- Carries a heated syringe holder on the front of a vertical slide, and lets a fitter reset the holder's height.
- Datum: the middle of the slide's four fixing threads; y across, z up.
- Slide: two arms with M4 threads at y ±46, z ±17.5, front faces flush with each other. A fixed cover lies 2.5 mm behind these faces and must not be touched.
- Holder: its bracket is 86 mm wide and spans z −52 to −22 in the normal setting, with M4 screws from the front at y ±31, z −47 and −35.
- Height settings: normal, 35 mm lower and 70 mm lower. In the normal one the slide's stroke takes the syringe's tip from 148 down to 48 mm over the machine's tables.
- Load: a holder of about 1 kg with up to 2 kg on it, hanging 48 mm in front of the arms, moved at up to 3 m/s².
- Quantity: 300 a year.

The arms' threads are 35 mm apart, and so are the height steps. Four rows of holes at 35 mm pitch therefore give all three settings: the plate hangs by rows one and two, two and three, or three and four.

The lowest setting is not safe with the slide's full stroke: the hot tip would go to 48 − 70 = −22 mm, so it would be driven into a table 22 mm before the stroke's end. Before the plate is hung there, the fitter must raise the stroke's lower limit in the control by 22 mm, plus the height of the work on its fixture and the gap at which the tip lays the glue. The plate can't stop the slide itself, so I have a warning lasered on its front after anodising: "70 LOWER: RAISE Z LIMIT BY 22 + WORK + GAP". It stands beside the top row of holes, which only this setting uses.

I mill it from 8 mm 6061 plate, 108 × 201 mm. Eight millimetres gives the bracket's M4 screws full threads and lets the fixing heads sink 4.5 mm, below the surface, with 3.5 mm left under them. The back stays flat and clears the cover.

Stiffness is ample. Started upward at 3 m/s², holder and payload pull with 3 × (9.8 + 3) = 38 N, and their moment is 38 N × 48 mm, about 1.8 N m. In the lowest setting the bracket hangs about 94 mm below the nearest screws, and the plate bends there by 1,820 × 94² / (2 × 69,000 × 4,600) = 0.025 mm.

Near the foot there are six more M4 threads. The plate is anodised.

The model, in FreeCAD:

```python
"""Head plate. y up from the carriage's middle. In its lowest holes the tip works 48 to 148 over the tables; the spare holes set it 35 or 70 lower, for flat work.
Before it is hung 70 lower, the stroke's lower limit must be raised by 22, plus the work's height on its fixture and the glue's gap."""

import FreeCAD as App
import Part
from FreeCAD import Vector

UP = Vector(0, 0, 1)
DOWN = Vector(0, 0, -1)
BOTH = (-1, 1)
CLEAR = {3: 3.4, 4: 4.5, 5: 5.5, 6: 6.6, 8: 9}
Z_DRIVE_AT = 100
Z_MOTOR_Z = 550
SLIDE_Z = Z_MOTOR_Z - Z_DRIVE_AT
EAR_Y = 46
HEAD_PLATE_T = 8
HEAD_PLATE_HALF = 54
HEAD_PLATE_Z = (352, 553)
HEAD_PLATE_PITCH = 35
BRACKET_SCREW_Y = 31
BRACKET_SCREWS = [(s * BRACKET_SCREW_Y, z) for s in BOTH for z in (403, 415)]


def drill(shape, points, way, d, depth):
    return shape.cut([Part.makeCylinder(d / 2, depth, Vector(*p), way) for p in points])


low, high = (z - SLIDE_Z for z in HEAD_PLATE_Z)
plate = Part.makeBox(2 * HEAD_PLATE_HALF, high - low, HEAD_PLATE_T, Vector(-HEAD_PLATE_HALF, low, 0))
plate = plate.makeFillet(1, [e for e in plate.Edges if abs(e.BoundBox.ZLength - HEAD_PLATE_T) < 0.01])
plate = drill(plate, [(s * EAR_Y, (k - 0.5) * HEAD_PLATE_PITCH, 0) for s in BOTH for k in range(4)], UP, CLEAR[4], HEAD_PLATE_T)
plate = drill(plate, [(s * EAR_Y, (k - 0.5) * HEAD_PLATE_PITCH, HEAD_PLATE_T) for s in BOTH for k in range(4)], DOWN, 9, 4.5)
plate = drill(plate, [(y, z - SLIDE_Z, 0) for y, z in BRACKET_SCREWS], UP, 4, HEAD_PLATE_T)
plate = drill(plate, [(y, low + z, 0) for y, z in ((-8, 6), (0, 6), (8, 6), (-8, 14), (8, 14), (0, 26))], UP, 4, HEAD_PLATE_T)

# Lasered on the front after anodising, between the top row's holes: "70 LOWER: RAISE Z LIMIT BY 22 + WORK + GAP"
result = plate
Part.show(result)
```
